A laser cutting head rides up and down on a small ball screw slide. This part joins the head to the slide's carriage.

Datum: the centre of the carriage's front face, 32 wide and 48 high, with M4 threads 8 deep at ±7.5 across and ±13 up and down. The slide's end blocks, 50 wide, stand only 2 mm behind this face, and the part travels past them. The head's flat back, 42 wide between its rounded corners, is parallel to the face and 43 mm in front of it. M5 screws come through the head at ±16 across and ±21 up and down. The head comes off for service; the carrier stays.

A hose conduit 36 mm thick is clamped below: one M5 screw, 15 in front of the face, 29 below centre and 19 to the right, seen from the head. Its seat rises 5 degrees toward the head. The slide pushes with up to 300 N. 200 a year.

The head needs a solid distance piece with two parallel faces, 43 mm apart. I profile it in 6061 plate, 50 mm wide, face it from the back and drill it from the head's side. A welded or folded bracket would need its faces milled afterwards anyway.

Four M4 screws hold it to the carriage. They sit in counterbores 14 mm deep, so that 29 mm of metal is left, an M4 x 35 reaches 6 mm into the carriage, and the heads stay under the surface on which the laser head lies. The head then goes on with four M5 screws in threads 12 mm deep, and comes off without touching the others.

Toward the carriage the profile is 44 mm high, and nothing reaches behind that face, so the end blocks are cleared. It grows to about 55 mm at the head to surround the M5 threads. The underside slopes by 5 degrees and has the conduit clamp's thread.

CAD program (OpenSCAD, mm):

```openscad
// Head carrier. The datum, the centre of the carriage's front face, is at (-58, 0, 13); the head lies toward -x, and z is up.

$fn = 96;
eps = 0.01;

PITCH = 0.8;  // M5
CLEAR = 4.5;  // M4
COUNTERBORE = 8;  // M4
DRILL_POINT = 0.3;  // in diameters
HEAD_X = -125;
BODY = 48;
BODY_FACE = HEAD_X + BODY / 2;
BODY_SCREWS = [for (y = [-16, 16], z = [-8, 34]) [y, z]];
BRACKET_WIDE = 50;
CARRIAGE_FACE = -58;
CARRIAGE_Z = 13;
CARRIAGE_HOLES = [for (y = [-7.5, 7.5], z = [CARRIAGE_Z - 13, CARRIAGE_Z + 13]) [y, z]];
CARRIAGE_SINK = 14;  // depth of the counterbore
CARRIER_SOLE = [-73, -16];  // the conduit's clip is screwed under the carrier here, on a face that rises toward the head
SOLE_RISE = 5;

function sole_z(x) = CARRIER_SOLE[1] + (CARRIER_SOLE[0] - x) * tan(SOLE_RISE);

// (x, z, corner radius), counterclockwise
CARRIER = [
    [CARRIAGE_FACE, CARRIAGE_Z - 22, 2],
    [CARRIAGE_FACE, CARRIAGE_Z + 22, 2],
    [-84, 42, 8],
    [BODY_FACE, 42, 2],
    [BODY_FACE, sole_z(BODY_FACE), 2],
    [CARRIAGE_FACE - 4, sole_z(CARRIAGE_FACE - 4), 2]
];

function xy(p) = [p[0], p[1]];
function unit(v) = v / norm(v);

// A closed convex outline through (u, v, corner radius).
function rounded(points, steps = 16) = [
    for (k = [0 : len(points) - 1])
        let (
            n = len(points),
            here = xy(points[k]),
            r = points[k][2],
            a = unit(xy(points[(k + n - 1) % n]) - here),
            b = unit(xy(points[(k + 1) % n]) - here),
            centre = here + (a + b) * r / abs(cross(a, b)),
            start = atan2(a[0], -a[1]),
            turn = 180 - acos(a * b)
        )
        for (i = [0 : steps])
            let (angle = start + turn * i / steps)
            centre + r * [cos(angle), sin(angle)]
];

// A blind tapped hole, from its mouth up.
module tap(size, pitch, depth) {
    core = size - pitch;
    deep = depth + 2 * pitch;
    rotate_extrude()
        polygon([
            [0, -eps], [size / 2, -eps], [size / 2, depth],
            [core / 2, depth], [core / 2, deep], [0, deep + DRILL_POINT * core]
        ]);
}

// A counterbored through hole, from its mouth up.
module clear_hole(depth, sink) {
    translate([0, 0, -eps]) {
        cylinder(d = CLEAR, h = depth + 2 * eps);
        cylinder(d = COUNTERBORE, h = sink + eps);
    }
}

// Places holes in the face that looks toward the head.
module in_body_face(at) {
    for (p = at)
        translate([BODY_FACE, p[0], p[1]])
            rotate([0, 90, 0])
                children();
}

difference() {
    rotate([90, 0, 0])
        linear_extrude(BRACKET_WIDE, center = true)
            polygon(rounded(CARRIER));

    in_body_face(CARRIAGE_HOLES)
        clear_hole(CARRIAGE_FACE - BODY_FACE, CARRIAGE_SINK);

    in_body_face(BODY_SCREWS)
        tap(5, PITCH, 12);

    // the conduit's thread
    translate([CARRIER_SOLE[0], 0, CARRIER_SOLE[1]])
        rotate([0, SOLE_RISE, 0])
            translate([0, -19, 0])
                tap(5, PITCH, 9);
}
```
